At the vacuum end of a 20 kV feedthrough, a nickel conductor leaves a ceramic tube. This part closes the tube round the conductor and holds it. The datum is the ceramic's end face, with positive into the ceramic; sizes are in mm.

- Ceramic neck: Ø7.05 with a 0.15 edge chamfer, plus a metal coat 0.03 thick; a Ø9 shoulder stands at +3.5. It grows 7 ppm/K.
- Conductor: Ø2.39 on the axis, tip at −13.9, rounded over its first 1.1. At least 7 of straight length must stay bare for a clamp. It grows 13 ppm/K and is held only here.
- Room: within Ø9, and no further out than −5.8.
- Grounded metal begins at +20.7; avoid sharp edges toward the vacuum.
- Air at 1 bar fills the ceramic's Ø2.6 bore; vacuum lies outside. Leak under 10⁻⁹ mbar·l/s, with no trapped gas.
- Load away from the ceramic: 20 N from the conductor, 24 N in all.
- Repeated bakes at 450 °C. Make 1,000 a year.

Two joints with different growth meet in one small part. Kovar stays close to the ceramic, so the wide joint is calm. The nickel conductor outgrows it by 8 ppm/K x 430 K = 0.34% in a bake, and the joint there has to give.

I make it a hollow cup. The conductor passes a Ø2.5 hole in a collar with a 0.35 mm wall, thin enough to follow it. The braze lap is 1.5 mm, which 20.5 N loads at 1.8 MPa. The floor is 0.5 mm thick. The hollow opens to the ceramic's bore, so no gas is trapped.

A step bears on the ceramic's end. The skirt laps the neck by 2.2 mm with a 0.35 mm wall, and its Ø7.2 bore leaves 0.04 mm a side for filler after coating and plating. The rim stops 1.3 mm short of the shoulder, which leaves room for a braze ring. The crown's outer edge has a 0.3 mm radius.

It is turned from bar. The 1.6 mm recess round the collar is milled with a 1.5 mm cutter.

The model, in CadQuery:

```python
"""Cap. z = 0 is its outer face; the ceramic's end face, the brief's datum, is at z = 4.6, with +z into the ceramic."""

import cadquery as cq

BAND_PLAY = 0.15  # round the ceramic, where metallising and nickel take 0.07 of it
EDGE = 0.1
NECK_D = 7.05
CROWN_D, CROWN_L, CROWN_R = 7.2, 2.5, 0.3
SKIRT_D, CAP_L = 7.9, 6.8
CAP_HOLE, CAP_FLOOR, CROWN_BORE = 2.5, 0.5, 6.4  # the hollow crown vents along the pin
COLLAR_D, PIN_LAP = 3.2, 1.5  # a short, thin collar carries the pin's ring and follows the nickel in a bake
SKIRT_BORE, CAP_STEP = NECK_D + BAND_PLAY, 4.6  # the step sits on the ceramic

crown = cq.Workplane("XY").circle(CROWN_D / 2).extrude(CROWN_L).edges("<Z").fillet(CROWN_R)
skirt = (
    cq.Workplane("XY", origin=(0, 0, CROWN_L))
    .circle(SKIRT_D / 2)
    .extrude(CAP_L - CROWN_L)
    .edges("<Z")
    .chamfer(EDGE)
)
collar = cq.Workplane("XY").circle(COLLAR_D / 2).extrude(PIN_LAP)

cap = (
    crown.union(skirt)
    .faces(">Z")
    .workplane()
    .cboreHole(CROWN_BORE, SKIRT_BORE, CAP_L - CAP_STEP, depth=CAP_L - CAP_FLOOR)
    .union(collar)
    .faces("<Z")
    .workplane()
    .hole(CAP_HOLE)
)

result = cap
```
